A stainless tee that earths the solvent hangs between plastic pipes, which would sag under it. We want a prop beneath it.

All heights are from the top of the steel tray below. The tee is a plain cylinder, 35 mm in diameter and 96 mm long, lying level with its axis at 92 mm. Directly under that axis, 14 mm left of the tee's middle, the tray has an M6 stud. It is 14 mm high, with a flange at its root 7.5 mm across and 0.8 mm high.

The tee weighs 0.5 kg; with its fittings allow 10 N, straight down. It must lift away with its pipes without tools at the prop. It has its own earth wire, so the prop need not conduct. Drips and vapour of isopropanol and PGMEA reach it, at 15 to 40 °C. We need 60 a year.

The tee's underside is at 92 - 17.5 = 74.5 mm, and that is the post's length. Its top is a plain flat on which the tee just rests, so the pipe run lifts off freely.

It is turned from 14 mm PVDF rod, which does not rust and takes drips of solvent. The load hardly matters: at the foot, the weakest section, 10 N on 104 mm² is 0.1 MPa. The diameter comes from the foot instead, where it leaves a 3 mm ring round the recess.

The post screws onto the tray's stud. Its M6 thread is 16 mm deep, so the 14 mm stud cannot bottom in it. A recess 8 mm across and 1 mm deep clears the stud's flange. The foot therefore seats on the tray itself, and the height comes out right without adjustment.

CAD program (build123d, mm):

```python
"""Tee post."""

from build123d import *

COARSE = {3: 0.5, 4: 0.7, 5: 0.8, 6: 1, 8: 1.25, 12: 1.75}
TRAY_Z = 145
COLLAR_D = 35
EARTH_TEE_D = COLLAR_D
POST_D, POST_RECESS, POST_THREADS = 14, 8, (16, 12)
RUN_Z = 237
UP = (Align.CENTER, Align.CENTER, Align.MIN)
CUT = Mode.SUBTRACT
Z = Vector(0, 0, 1)


def outline(*corners):
    """A closed sketch through (x, y) or (x, y, radius); a negative radius is a chamfer."""
    with BuildSketch() as sketch:
        Polygon(*[corner[:2] for corner in corners], align=None)
        for x, y, radius in [corner for corner in corners if len(corner) == 3]:
            vertex = sketch.vertices().sort_by_distance((x, y, 0))[0]
            fillet(vertex, radius) if radius > 0 else chamfer(vertex, -radius)
    return sketch.sketch


def turned(*profile, mode=Mode.ADD):
    """Revolves a profile of (radius, z) about Z."""
    revolve(Plane.XZ * outline(*profile), Axis.Z, mode=mode)


def boss(d, at, way, length, mode=Mode.ADD):
    with Locations(Plane(at, z_dir=way)):
        Cylinder(d / 2, length, align=UP, mode=mode)


def bore(d, at, way, depth):
    boss(d, at, way, depth, CUT)


def tapped(d, at, way, depth, pitch=None):
    """A blind thread, drilled two pitches deeper."""
    pitch = pitch or COARSE[d]
    bore(d, at, way, depth)
    bore(round(d - pitch, 1), at, way, depth + 2 * pitch)


def stud_post(top):
    """It screws onto a weld stud of the tray."""
    turned((0, 1), (POST_RECESS / 2, 1), (POST_RECESS / 2, 0), (POST_D / 2, 0), (POST_D / 2, top), (0, top))
    tapped(6, (0, 0, 0), Z, POST_THREADS[0])


with BuildPart() as part:
    stud_post(RUN_Z - EARTH_TEE_D / 2 - TRAY_Z)

result = part.part
```
